The top plate of a pallet robot. A 1,000 kg pallet is set down on it, and two lifting beams stand on it. Sizes are from the centre.

- Below: a steel frame, top at 310 mm above the floor, with M8 threads at (0, ±290, ±570; ±224) and (±150, ±570; 0). Its largest openings are 200 x 280.
- The pallet must lie no higher than 325. One block, 145 square, may press with 1.6 kN.
- Round it: covers with inner edges at ±654 and ±439 near the corners, and at ±630 and ±415 between them.
- Beams, centred at ±190: M8 bolts pass into the frame at (±455; ±30 from the beam's centre), and M5 screws hold at (±564; ±16). Bosses of 50 pass down at ±500, and a cable grommet of 38 at (290; ±160).
- Flush plastic lids, 4 thick: 135 x 98 at (±557; ±346) and 126 x 108 at (0; ±343). Hands reach through beneath the middle two. Beneath the corner ones the frame is closed: aerials, 5 thick, and the scanners' screws lie on it, within (±504 to ±594; ±317 to ±379).
- Under 35 kg. 200 a year.

Mass settles the material. At 10 mm thick the plate weighs about 27 kg in aluminium and about 80 kg in steel. 6061-T6 is strong enough: a strip only as wide as the pallet block, across a 200 mm opening, bends at 1,600 x 200 / 4 / (145 x 10² / 6) = 33 MPa.

The outline is laser-cut 1 mm inside the covers: 1,306 x 876 mm over the corners and 828 mm across the waist. A 1 mm chamfer runs round the top edge.

Each lid lies in a routed recess 4 mm deep, so the top is flush for the pallet. A 14 mm ledge supports the lid and takes its M4 threads, and the opening within passes a hand. The corner openings start at ±503.5, only 0.5 mm clear of the aerials, and an aerial stuck on slightly off its place would hold the plate up. The inner ends of these four openings must be cut 3 mm nearer the plate's centre, at ±500.5, which leaves 11 mm of ledge there.

Fourteen countersunk M8 screws hold the plate without standing proud. The beams' bolts go through 10 mm clearance holes into the frame, so lifting loads don't hang on aluminium threads. The 60 mm boss holes and 42 mm cable holes leave room for misalignment. Anodising finishes the plate.

The model, in build123d:

```python
"""Deck. Its underside, 310 above the floor, is z = 0; the robot's front is at -x."""

import math
from build123d import *

SIDES = (-1, 1)  # left, right
CORNERS = ((-1, -1), (-1, 1), (1, -1), (1, 1))  # front left, front right, rear left, rear right
CLEARANCE = {3: 3.4, 4: 4.5, 5: 5.5, 6: 6.6, 8: 9, 10: 11}
BODY_X = 663
BODY_Y = 448
SEAM_X = 385
SEAM_Y = 215
SET_BACK, RAMP, RAMP_LAND = 24, 28, 3
DECK_T = 10
DECK_IN = 10
DECK_R = 40
DECK_EDGE = 1
CORNER_LID, CORNER_LID_AT = (135, 98, 12), (557, 346)
POCKET_LID, POCKET_Y = (126, 108, 7), 343
LID_T = 4
LID_LEDGE = 14
LID_SCREW_IN = 8
DECK_SCREWS = [*((x, s * 224) for x in (-570, -290, 0, 290, 570) for s in SIDES), *((x, 0) for x in (-570, -150, 150, 570))]
BEAM_Y = 190
GUIDE_X = 500
LIFT_BOLTS = [(sx * 455, sy * 30) for sx, sy in CORNERS]
FOOT_SCREWS = [(sx * 564, sy * 16) for sx, sy in CORNERS]
LIFT_CABLE_X = 290
LIFT_CABLE_Y = 30
GROMMET_HOLE = 36
GUIDE_BOSS_D = 50
GUIDE_SPOTS = [(s * GUIDE_X, 0) for s in SIDES]
CUT = Mode.SUBTRACT


def disc(d, z0, z1, spots=((0, 0),), mode=Mode.ADD, plane=Plane.XY):
    with Locations(*[plane.location * Pos(x, y, (z0 + z1) / 2) for x, y in spots]):
        Cylinder(d / 2, abs(z1 - z0), mode=mode)


def holes(d, spots=((0, 0),), plane=Plane.XY):
    disc(d, -2000, 2000, spots, CUT, plane)


def countersinks(thread, spots, z):
    """For ISO 10642 heads."""
    with Locations(*[(x, y, z) for x, y in spots]):
        CounterSinkHole(CLEARANCE[thread] / 2, 1.12 * thread, counter_sink_angle=90)


def inset_corners(size, inset):
    return [(sx * (size[0] / 2 - inset), sy * (size[1] / 2 - inset)) for sx, sy in CORNERS]


def on_beams(spots):
    return [(x, s * BEAM_Y + y) for s in SIDES for x, y in spots]


LIFT_CABLE_HOLES = [(LIFT_CABLE_X, s * (BEAM_Y - LIFT_CABLE_Y)) for s in SIDES]
LIDS = [*((CORNER_LID, sx * CORNER_LID_AT[0], sy * CORNER_LID_AT[1]) for sx, sy in CORNERS), *((POCKET_LID, 0, s * POCKET_Y) for s in SIDES)]
LID_SCREWS = [(x + u, y + v) for size, x, y in LIDS for u, v in inset_corners(size, LID_SCREW_IN)]


def plan(out, z, r, side, end, x0, y0):
    """The skin's outline round the rear right corner at one height, closed at x0 and y0."""
    x, y, ramp_x, ramp_y = BODY_X + out, BODY_Y + out, SEAM_X + RAMP_LAND, SEAM_Y + RAMP_LAND
    waist, nose, bulge = y - side * SET_BACK, x - end * SET_BACK, r * (1 - math.sqrt(0.5))
    points = [(x - r, y), (ramp_x + RAMP, y), (ramp_x, waist), (x0, waist), (x0, y0), (nose, y0), (nose, ramp_y), (x, ramp_y + RAMP), (x, y - r)]
    lines = [Edge.make_line((*a, z), (*b, z)) for a, b in zip(points, points[1:])]
    return Wire([*lines, Edge.make_three_point_arc((x, y - r, z), (x - bulge, y - bulge, z), (x - r, y, z))])


def deck_blank():
    with BuildPart() as p:
        extrude(Face(plan(-DECK_IN, 0, DECK_R, 1, 1, 0, 0)), DECK_T, dir=(0, 0, 1))
        mirror(about=Plane.XZ)
        mirror(about=Plane.YZ)
        with BuildSketch():
            for (length, width, _), x, y in LIDS:
                with Locations((x, y)):
                    RectangleRounded(length - 2 * LID_LEDGE, width - 2 * LID_LEDGE, 6)
        extrude(amount=DECK_T, mode=CUT)
        holes(GROMMET_HOLE + 6, LIFT_CABLE_HOLES)
        holes(GUIDE_BOSS_D + 10, on_beams(GUIDE_SPOTS))
    return p.part


with BuildPart() as p:
    add(deck_blank())
    chamfer(p.faces().sort_by(Axis.Z)[-1].outer_wire().edges(), DECK_EDGE)
    with BuildSketch(Plane.XY.offset(DECK_T)):
        for size, x, y in LIDS:
            with Locations((x, y)):
                RectangleRounded(*size)
    extrude(amount=-LID_T, mode=CUT)
    holes(4, LID_SCREWS)
    holes(5, on_beams(FOOT_SCREWS))
    holes(10, on_beams(LIFT_BOLTS))
    countersinks(8, DECK_SCREWS, DECK_T)

result = p.part
```
